- One of two lugs on the back of a snow blade, between which a lift actuator's rod is pinned.
- Datum: the pin axis, across the machine. The pin is 7.96 mm in diameter, with a neck of 3.4 mm, 1 mm wide, close at each side of the rod, where it parts.
- The rod is 20 mm wide and centred between the lugs, whose middle planes lie 26 mm apart.
- The blade is a 2.5 mm steel sheet, curved to 322.5 mm radius at its back. Its back face is 28 mm ahead of the pin, and the centre of the curve lies 350 mm ahead and 16 mm below.
- A 30 mm square tube runs along the blade's back, its top 28 mm below the pin and its middle 12 mm ahead.
- Load: at a kerb the rod pulls rearward until the pin shears at 5.6 kN, half on each lug. The lug must outlast the pin.
- Snow, salt. 1,000 a year.

The pin is meant to break, so the lug has to stay whole at 2.8 kN. In 4 mm S235 the pin bears on the hole with 2,800 / (7.96 × 4) = 88 N/mm². Behind the 8.2 mm hole, 5.9 mm of plate remains, which sees 2,800 / (2 × 5.9 × 4) = 59 N/mm² in shear. Both are far below yield, so a new pin still fits after a strike.

A 2.5 mm sheet alone would flex under such a pull. The lug therefore stands on the tube as well as against the blade, and is welded to both. Its front edge follows the blade's curve. A 30 mm tab goes through a slot in the sheet and sets the height and the spacing without a jig. At 4 mm thick, the pair leaves 1 mm at each side of the rod.

The piece is flat, laser-cut, tumbled and coated with the welded blade.

CAD program (CadQuery, mm):

```python
"""Blade lug. x runs to the rear and z up; the pin's axis lies at x = -562, z = 346, and the plate's middle plane at y = 0."""

import cadquery as cq

PLATE = 4
TAB = 30
TUBE = 30
PIN_HOLE = 8.2
BLADE_T = 2.5
BLADE_R = 320
BLADE_CENTRE = (-912, 330)
LUG_TAB_ANGLE, BLADE_TUBE = 1, (-574, 303)
BLADE_PIN = (-562, 346)

BLADE_BACK = BLADE_R + BLADE_T

(x, z), foot = BLADE_PIN, BLADE_TUBE[1] + TUBE / 2

blade = cq.Workplane("XZ").moveTo(*BLADE_CENTRE).circle(BLADE_BACK).extrude(PLATE, both=True)

tab = (
    cq.Workplane("XZ", origin=(BLADE_CENTRE[0], 0, BLADE_CENTRE[1]))
    .transformed(rotate=(0, 0, LUG_TAB_ANGLE))
    .center(BLADE_BACK, 0)
    .rect(2 * BLADE_T, TAB)
    .extrude(PLATE / 2, both=True)
)

pin_hole = cq.Workplane("XZ").moveTo(*BLADE_PIN).circle(PIN_HOLE / 2).extrude(PLATE, both=True)

# A plate that is welded edgewise to the mouldboard's back.
result = (
    cq.Workplane("XZ")
    .polyline([(x - 34, foot), (x, foot), (x + 10, z - 7), (x + 10, z + 7), (x - 34, z + 20)])
    .close()
    .extrude(PLATE / 2, both=True)
    .edges("|Y and >X")
    .fillet(9)
    .cut(blade)
    .union(tab)
    .cut(pin_hole)
)
```
